A rear caster has to hang from the side of a swinging arm. Design the piece between them.

The datum is the caster's swivel axis at the top of its mounting plate; x points outward, y rearward, z up. The caster's plate is 95 mm along y, 70 along x and 3 thick. Its slots take M8 screws from 75 × 45 up to 78 × 54 mm pitch. The arm is a 15 mm plate of 6061 aluminium. Its outer face is at x = −47.5, and it spans z = −17 to +26 and ends at y = 36.

On striking a sill the caster passes 990 N upward and 990 N rearward, both at its wheel's axle, 25 mm behind and 67 mm below the datum. A bolt with a 16 mm head must pass vertically at x = 38, y = 52 during assembly.

Indoor floor dust; 100 a year.

This is a short cantilever, 47.5 mm from the arm to the swivel. I make it a 15 mm plate of 6061-T6, laser-cut and welded to the arm along a 78 mm seam. The upward blow bends the seam's section with 990 × 47.5 = 47 N m. Over 78 × 15²/6 = 2925 mm³ that is 16 MPa. The rearward blow bends it edgewise with as much, over 15 × 78²/6 = 15 210 mm³: 3 MPa more. Both blows also twist it. About the seam's middle, at y = −8.5 and z = 7.5, their levers are 33.5 and 74.5 mm, so the twist is 990 × 108 = 107 N m. Over 0.29 × 78 × 15² = 5090 mm³ that is 21 MPa of shear. Together they make √(19² + 3 × 21²) = 41 MPa, low enough for weld-softened metal, which yields at about 105 MPa. A 6 mm plate would see 100 MPa from the upward bending alone.

The thickness also gives the four M8 threads their depth, so no nuts are needed. They sit at the caster's widest pitch, 78 × 54 mm, and are drilled and tapped after welding, so the weld's pull does not move them.

The outline ends flush with the caster's plate on its three free sides. The outer corners have a 10 mm radius. A square one would block the bolt's head; the round one clears it by 1.4 mm. The rear inner corner is cut at a slant, so the seam stops 5.5 mm before the arm's end.

The part in CadQuery (millimetres):

```python
"""Caster pad."""

import cadquery as cq

CASTER_X = 258
CASTER_PLATE = (95, 70, 3)
CASTER_PLATE_R = 10
REAR_CASTER_HOLES = (78, 54)
ROCKER_X, ROCKER_T = 195.5, 15  # the arm: its inner face from the robot's middle, and its thickness
PAD_T, PAD_SEAM = 15, 78  # the caster pad has a 6 mm fillet on top, underneath and at its front end; the caster's plate lies lengthwise, 12 clear of the rocker
REDUCER_X = ROCKER_X + ROCKER_T


def caster_pad_blank():
    """About the swivel axis; its edge on -x is welded to the arm. It ends with the caster's plate, clear of the way of the bolt that passes during assembly."""
    root, x, y = REDUCER_X - CASTER_X, CASTER_PLATE[1] / 2, CASTER_PLATE[0] / 2
    return (
        cq.Workplane("XY")
        .polyline([(root, -y), (x, -y), (x, y), (3 - x, y), (root, PAD_SEAM - y)])
        .close()
        .extrude(PAD_T)
        .edges("|Z")
        .edges("not <X")
        .fillet(CASTER_PLATE_R)
    )


result = (
    caster_pad_blank()
    .faces(">Z")
    .workplane(origin=(0, 0, 0))
    .rarray(REAR_CASTER_HOLES[1], REAR_CASTER_HOLES[0], 2, 2)
    .hole(8)
)
```
